- Rear jaw that keeps a brick in place on a rover's flat lid.
- Datum: midway between two M5 studs, 116 mm apart across the robot, that stand 26 mm above the lid.
- The brick is 194 mm across and 57 mm high. Its rear face is nominally 10 mm ahead of the stud line, but bricks vary, so the jaw must be settable by at least 3 mm either way.
- Washers of 10 mm and wing nuts, 22 mm across their wings, clamp it from above, by hand.
- Load: 50 N from sponge strips that press the brick rearward, plus 14 N when the robot speeds up.
- One robot, used indoors.

A bar across both studs is enough, since the brick's own weight keeps it down. It is 144 x 26 x 7 mm, and its front face stands 16 mm ahead of the studs: the 10 mm asked, and 6 mm by which the studs have to move to the rear.

Each stud passes a slot 5.5 mm wide with 7 mm between its end centres. That gives 3.5 mm of setting either way and leaves 3.75 mm of plastic behind the slot and 9.75 mm ahead of it. The wing nuts' clamping holds the setting, but with the studs where the brief has them they can't be turned fully with a brick in place. Their wings sweep 11 mm from the stud, and the brick's face is 10 mm away, or 6.5 mm with the jaw set fully back, so they strike it by 1 to 4.5 mm. The designers of the chassis, body and lid are therefore asked to move both studs 6 mm to the rear, with their holes and the body's columns around them. The brick stays where it is on the lid, and the bar reaches 6 mm further forward to meet it. With the jaw set fully back the brick's face is then 12.5 mm from the studs, and the wings clear it by 1.5 mm. The bar suits only the moved studs.

Taken as one load at midspan, 64 N gives 64 x 116 / 4 = 1,860 N mm. Over a section modulus of 789 mm³ that is 2.4 MPa, light work for PETG printed solid. A lug 35 mm wide, flush with the front face, raises the jaw to 14 mm in the middle. The bar prints on the face that lies on the lid.

The part in CadQuery (millimetres):

```python
"""Rear bar. The brick's rear jaw. The origin is midway between its two slots."""

import cadquery as cq

CLEAR = {2: 2.4, 3: 3.4, 4: 4.5, 5: 5.5}  # clearance holes, ISO 273 medium
STUD_X = 58
BAR_L = 144
BAR_T = 7
REAR_BAR_W = 26
BAR_FRONT = 16  # from the slots' middle to the front face, so that the wing nuts clear the brick
BAR_TRAVEL = 3.5  # the rear bar is set this far either way to suit the brick
MAST_W = 35
LUG_T, LUG_H = 7, 14

bar = (
    cq.Workplane("XY")
    .moveTo(0, REAR_BAR_W / 2 - BAR_FRONT)
    .rect(BAR_L, REAR_BAR_W)
    .pushPoints([(-STUD_X, 0), (STUD_X, 0)])
    .slot2D(2 * BAR_TRAVEL + CLEAR[5], CLEAR[5], 90)
    .extrude(BAR_T)
)
lug = (
    cq.Workplane("XY")
    .box(MAST_W, LUG_T, LUG_H, centered=(True, True, False))
    .translate((0, LUG_T / 2 - BAR_FRONT, 0))
)
bar = bar.union(lug).faces(">Z").edges().chamfer(1)

result = bar
```
